Design the sleeve that sits in the root of a drone's front arm and turns with it on a fixed pin. It must snap the arm to both ends of a 112 degree fold. Two per aircraft: 200,000 a year.

Distances run along the axis from the frame's seat.

- Pin: a 7.9 mm collar up to 2.6, and a 3.9 mm journal from 12.8 to 16.1. Two flats, 3 mm apart, run from 10 to the pin's end and keep the cam from turning. A washer stops the sleeve at 15.8.
- Between them sit a spring of 7.6 mm outside diameter and a sprung cam of the same size, which cannot turn. The cam presses outward with 79 N, and 46 N more for each mm it is pushed back.
- The cam has two opposite noses, 16 degrees wide, which reach 14.0 at both ends of the fold. One lies at radius 3.0 to 3.8, the other at 1.6 to 2.9, over one of the pin's flats.
- The plastic arm root around it is 15.2 mm across, from 1 to 14.
- Hold 0.19 N m against folding, and carry 0.95 N m of bending.

Cam tracks on the floor of a blind bore are awkward to cut but easy to mould, so this is metal injection moulded 420 stainless steel, hardened because the cam rubs on it.

Each nose has its own track. From a crest at half the fold the floor drops only 0.2 mm in 38 degrees, then 0.05 mm a degree. Where the arm meets its stop, 8 degrees of slope remain, so the cam still presses it home. On that slope 79 N x 2.87 mm/rad gives 0.23 N m before friction, above the 0.19 N m asked.

The 8 mm bore runs on the pin's collar and a 3.96 mm hole in the floor on its journal. Bearing at both ends, they carry the bending as a couple.

The arm is moulded round the sleeve. Its 11 mm body has two flats, 9.8 mm apart, that stop it from turning in the plastic. Shoulders down to 9.4 mm at both ends stop it from pulling out.

The part in build123d (millimetres):

```python
"""Front hinge sleeve."""

import functools
import math
from build123d import *

SIDES = (1, -1)
DRAFT = 1.0
LONG_DRAFT = 0.6  # degrees, on the sleeve's two flats
FRONT_FOLD = 112
SLEEVE_START = 1
JOURNAL_D = 3.9
PIN_END = 17.8
SLEEVE_D, SLEEVE_NECK, SLEEVE_FLATS, SLEEVE_BORE, SLEEVE_END = 11, 9.4, 9.8, 8, 15.8
CAM_TIP = 14
TRACK_R = 2.95
CAM_SLOPE, CAM_STEEP, CAM_LAND, CAM_RISE = 0.05, 10, 8, 0.7  # the flank's rise a degree, and its degrees from the stop; half a nose's tip in degrees; the lift at half the fold
CAM_LEAD = 8  # at both ends of the fold the cam stops this many degrees short of its valley, and so presses the arm on its stop


def tan(degrees):
    return math.tan(math.radians(degrees))


def oblong(x0, x1, y0, y1, r=0):
    return [(x0, y0, r), (x1, y0, r), (x1, y1, r), (x0, y1, r)]


def centred(w, h, r=0, x=0, y=0):
    return oblong(x - w / 2, x + w / 2, y - h / 2, y + h / 2, r)


def ring(corners, z=0, grow=0, slope=0):
    """A closed outline through rounded corners, grown outward, at the height z + slope * x."""
    points = [Vector(c[0], c[1]) for c in corners]
    hand = math.copysign(1, sum(a.cross(b).Z for a, b in zip(points, points[1:] + points[:1])))
    bends = []
    for k, p in enumerate(points):
        a, b = (p - points[k - 1]).normalized(), (points[(k + 1) % len(points)] - p).normalized()
        turn = math.atan2(a.cross(b).Z, a.dot(b))
        p = p + Vector(a.Y + b.Y, -a.X - b.X) * (hand * grow / (1 + a.dot(b)))
        bend = [p]
        if len(corners[k]) > 2 and corners[k][2]:
            r = max(corners[k][2] + grow * hand * math.copysign(1, turn), 0.25)
            reach = r * math.tan(abs(turn) / 2)
            bend = [p - a * reach, p + (b - a).normalized() * (r / math.cos(turn / 2) - r), p + b * reach]
        bends.append([Vector(q.X, q.Y, z + slope * q.X) for q in bend])
    edges = []
    for bend, following in zip(bends, bends[1:] + bends[:1]):
        if len(bend) == 3:
            edges.append(Edge.make_three_point_arc(*bend))
        if (following[0] - bend[-1]).length > 1e-6:
            edges.append(Edge.make_line(bend[-1], following[0]))
    return Wire(edges)


def sketch(corners, at=Plane.XY, z=0):
    return at * Face(ring(corners, z))


def lofted(*rings, at=Plane.XY):
    return Solid.make_loft([at * r for r in rings], ruled=True)


def stack(corners, *levels, at=Plane.XY):
    """One outline lofted through levels (z, grow) or (z, grow, slope)."""
    return lofted(*(ring(corners, *level) for level in levels), at=at)


def drafted(corners, z0, z1, angle=DRAFT, at=Plane.XY):
    """A prism that has its size at z0 and narrows toward z1; a negative angle widens it."""
    return stack(corners, (z0, 0), (z1, -abs(z1 - z0) * tan(angle)), at=at)


def post(x, y, z0, z1, d, angle=0, at=Plane.XY):
    """A round boss or hole of diameter d at z0 that narrows toward z1."""
    h, foot = abs(z1 - z0), Plane((x, y, z0), (0.6, 0.8, 0), (0, 0, z1 - z0))
    return at * (Solid.make_cone(d / 2, d / 2 - h * tan(angle), h, foot) if angle else Solid.make_cylinder(d / 2, h, foot))


def common(a, b):
    return max((a & b).solids(), key=lambda s: s.volume)


def less(a, *others):
    return max(a.cut(*others).solids(), key=lambda s: s.volume)


def join(*solids):
    add(list(solids))


def cut(*solids):
    add(list(solids), mode=Mode.SUBTRACT)


def sleeve_outside():
    """The hinge sleeve's outer body: flats and two shoulders lock it in the arm that is moulded round it."""
    keyed = common(Solid.revolve(sketch([(0, 2.2), (SLEEVE_D / 2, 2.2), (SLEEVE_D / 2 - 0.15, 12.8), (0, 12.8)], Plane.XZ), 360, Axis.Z), drafted(centred(14, SLEEVE_FLATS), 2, 13, LONG_DRAFT))
    return keyed.fuse(post(0, 0, SLEEVE_START, SLEEVE_END, SLEEVE_NECK))


def ramp(rows, r0, r1, base):
    """A face cam's helical track between two radii, through rows (degrees, z)."""
    rows = [(a + (b - a) * k / n, z + (next_z - z) * k / n) for (a, z), (b, next_z) in zip(rows, rows[1:]) for n in [math.ceil((b - a) / 30)] for k in range(n)] + rows[-1:]
    return lofted(*(Rot(0, 0, angle) * (Plane.XZ * ring([(r0, base), (r1, base), (r1, z), (r0, z)])) for angle, z in rows))


def two_tracks(rows, base, middle, gap=0):
    """One ramp on the outer track, and the same opposite on the inner: neither repeats within a turn, so that a fold may be half a turn with a lead at each end."""
    rows = sorted({(side * angle, z) for angle, z in rows for side in SIDES})
    track = ramp(rows, 1.2, SLEEVE_NECK / 2, base)
    return [less(track.rotate(Axis.Z, middle), post(0, 0, 0, PIN_END, 2 * (TRACK_R + gap))), common(track.rotate(Axis.Z, middle + 180), post(0, 0, 0, PIN_END, 2 * (TRACK_R - gap)))]


def sleeve(fold, crest):
    """From the crest at half the fold its floor falls gently toward both ends, and then steeply."""
    seated, floor = fold / 2 - CAM_LAND, CAM_TIP + CAM_LEAD * CAM_SLOPE
    rows = [(0, CAM_TIP - CAM_RISE), *((seated + angle, CAM_TIP + angle * CAM_SLOPE) for angle in (-CAM_STEEP, CAM_STEEP))]
    bore = [(0, 0), (SLEEVE_BORE / 2 + 0.25, 0), (SLEEVE_BORE / 2 + 0.25, SLEEVE_START), (SLEEVE_BORE / 2, SLEEVE_START + 0.3), (SLEEVE_BORE / 2, 3), (SLEEVE_BORE / 2 - 0.12, floor), (0, floor)]
    with BuildPart() as piece:
        join(sleeve_outside())
        cut(Solid.revolve(sketch(bore, Plane.XZ), 360, Axis.Z))
        join(*(common(track, post(0, 0, 0, PIN_END, SLEEVE_BORE + 0.4)) for track in two_tracks(rows, floor + 0.5, crest, -0.01)))
        cut(post(0, 0, 0, 20, JOURNAL_D + 0.06))
    return piece.part


@functools.cache
def make_front_sleeve():
    return sleeve(FRONT_FOLD, 90)


result = make_front_sleeve()
```
